We need the piece that holds a cart's load deck on its chassis. The deck has a round steel post, 44 mm outside before an 80 µm coat, which comes down into your piece and can be lifted out again.

Take the axis of an M8 cross bolt, 60 mm long, as datum. The post ends 73 mm below it. The chassis tube under you is 50 mm wide, with 3 mm corner radii. Its flat top is 90 mm below the bolt and has a 5.5 mm drain hole under your middle. Stiffeners on the post start 24 mm above the bolt.

The bolt carries the deck's weight, 1.15 kN at worst. An off-centre load adds 120 N m fore and aft. Two legs elsewhere stop the deck from turning. The cart works indoors and is wiped with disinfectant. We build 50 a year.

The post needs a close sleeve with a hole across it. That is a length of round tube: 50 × 2.5 mm S235, sawn, drilled in a jig, welded to the chassis tube and powder coated with it.

The 45 mm bore leaves 1 mm on the post's diameter, and about 0.7 mm once both faces are coated. The seam inside ordinary welded tube can take up all of that, so the tube must be seamless or have its inside seam removed. A 50 mm outside matches the tube below and leaves the 60 mm bolt enough thread for a locknut. At front and back the sleeve stands over the tube's rounded corners. The weld must fill the groove there, which opens to 3 mm, for that is where the bending is greatest.

It runs from the chassis tube to 17 mm above the bolt, 107 mm in all, and stays 7 mm below the stiffeners. The post is held over 90 mm, so 120 N m becomes a pair of 1.3 kN forces. Bending at the foot is 120,000 / 4,220 = 28 MPa.

The cross hole is 8.5 mm, so the bolt still passes after coating. Under the weight its walls bear 1,150 / (2 × 2.5 × 8) = 29 MPa.

CAD program (FreeCAD, mm):

```python
"""Seat socket. The origin is on the cross bolt."""

import FreeCAD as App
import Part
from FreeCAD import Vector

COATED_FIT = 8.5
TUBE_H = 30
FRAME_Z = 203
FRAME_TOP = FRAME_Z + TUBE_H / 2
SOCKET_D = 50
SOCKET_WALL = 2.5
SOCKET_TOP = 325
SEAT_BOLT_Z = 308


def round_tube(d, wall, z0, z1):
    base = Vector(0, 0, z0)
    tube = Part.makeCylinder(d / 2, z1 - z0, base)
    bore = Part.makeCylinder(d / 2 - wall, z1 - z0, base)
    bolt_hole = Part.makeCylinder(COATED_FIT / 2, 2 * d, Vector(-d, 0, 0), Vector(1, 0, 0))
    return tube.cut(bore).cut(bolt_hole)


SOCKET_ENDS = (FRAME_TOP - SEAT_BOLT_Z, SOCKET_TOP - SEAT_BOLT_Z)

result = round_tube(SOCKET_D, SOCKET_WALL, *SOCKET_ENDS)
Part.show(result)
```
